- Two of these plates, one on each side, join a pair of load rollers under a pallet fork, so that both rollers stay on an uneven floor.
- Datum: the central pivot pin, 20 mm in diameter, 40 mm above the floor.
- Roller axles lie 52 mm to each side of it, at the same height. Their ends are 17.03 mm across and are pressed in.
- Rollers: 80 mm in diameter, about 4 kN each, shared by the two plates.
- Sideways room is 8.5 mm, between the roller's shim and the cheek of the arm that carries the pin.
- The plate rocks a few degrees on the floor and swings further as the fork sinks.
- Dust and grit from the floor reach it.
- 2,000 a year.

Each plate takes 2 kN at either end and 4 kN at the pin. A flat laser-cut plate of S355, 8 mm thick, fills the 8.5 mm gap and leaves half a millimetre to run free.

I make it a simple slot shape, 40 mm high and 144 mm long. That keeps its lower edge 20 mm off the floor. The weakest section is at the pin hole: 2 kN × 52 mm = 104 Nm on 20 mm of remaining height gives about 56 MPa.

The pin bears straight on the steel at 4,000/(20 × 8) = 25 MPa. The movement is slow, so I leave out a bush. All three holes are reamed, the centre to 20 mm and the ends to 17 mm, because the axles are held by their press fit alone. The part has no left or right.

The model, in build123d:

```python
"""Rocker plate."""

from build123d import *

SIDES = (-1, 1)
PIVOT_D = 20
TANDEM = 52
ROCKER_T = 8
ROLLER_STUB = 17


def grid(size, centre=(0, 0)):
    """The corners of a rectangular hole pattern."""
    return sorted({(centre[0] + i * size[0] / 2, centre[1] + j * size[1] / 2) for i in SIDES for j in SIDES})


with BuildPart() as p:
    with BuildSketch(Plane.YZ):
        SlotCenterToCenter(2 * TANDEM, 40)
        Circle(PIVOT_D / 2, mode=Mode.SUBTRACT)
        with Locations(*grid((2 * TANDEM, 0))):
            Circle(ROLLER_STUB / 2, mode=Mode.SUBTRACT)
    extrude(amount=ROCKER_T / 2, both=True)

result = p.part
```
